Please design the lid for a grease hole on top of a linear actuator. It keeps dust out and comes off at each greasing.

It lies in a recess, 10 mm wide and 21 mm long, with 2.5 mm corner radii. The recess's flat floor is 2.5 mm below the housing's top face, and its walls are at least 1.4 mm high. From the recess's front end, on its centreline, the 5 mm grease hole is at 6.5 mm and a tapped M4 hole at 14.5 mm. The M4 screw has a head 8 mm across and 1.3 mm high, which must stay below the top face. There is no load beyond the screw's clamping. Grease and fingers will touch it. We need 1,500 a year.

A flat lid under one screw is enough, so this is a laser-cut blank of 304 stainless, tumbled to take the burr off. It needs no coating against rust.

Between the recess's floor and the housing's top face, the screw head leaves 2.5 - 1.3 = 1.2 mm. Sheet of 0.8 mm keeps the head 0.4 mm below that face.

At 9.4 mm wide the plate has 0.3 mm a side, so the recess keeps it from turning as the screw is tightened. It is 18 mm long, which leaves room at the ends to lift it out. It laps the grease hole by 2.2 mm at the sides. Corners of 2 mm clear those of the recess. The 4.5 mm screw hole sits 3.5 mm off the middle.

The model, in CadQuery:

```python
"""Access plate.

The origin is the middle of its underside, 11 mm behind the recess's front end, and y runs to the rear.
ACCESS_Y and ACCESS_SCREW_Y are measured from the housing's front face.
"""

import cadquery as cq

CLEARANCE = {2.5: 2.7, 3: 3.4, 4: 4.5}
ACCESS_SCREW_Y = 242.5
PORT_M = 4
ACCESS_Y, ACCESS_L, ACCESS_W, ACCESS_R, ACCESS_T = 239, 18, 9.4, 2, 0.8

plate = (
    cq.Workplane("XY")
    .rect(ACCESS_W, ACCESS_L)
    .extrude(ACCESS_T)
    .edges("|Z")
    .fillet(ACCESS_R)
    .faces(">Z")
    .workplane(origin=(0, 0, ACCESS_T))
    .center(0, ACCESS_SCREW_Y - ACCESS_Y)
    .hole(CLEARANCE[PORT_M])
)

result = plate
```
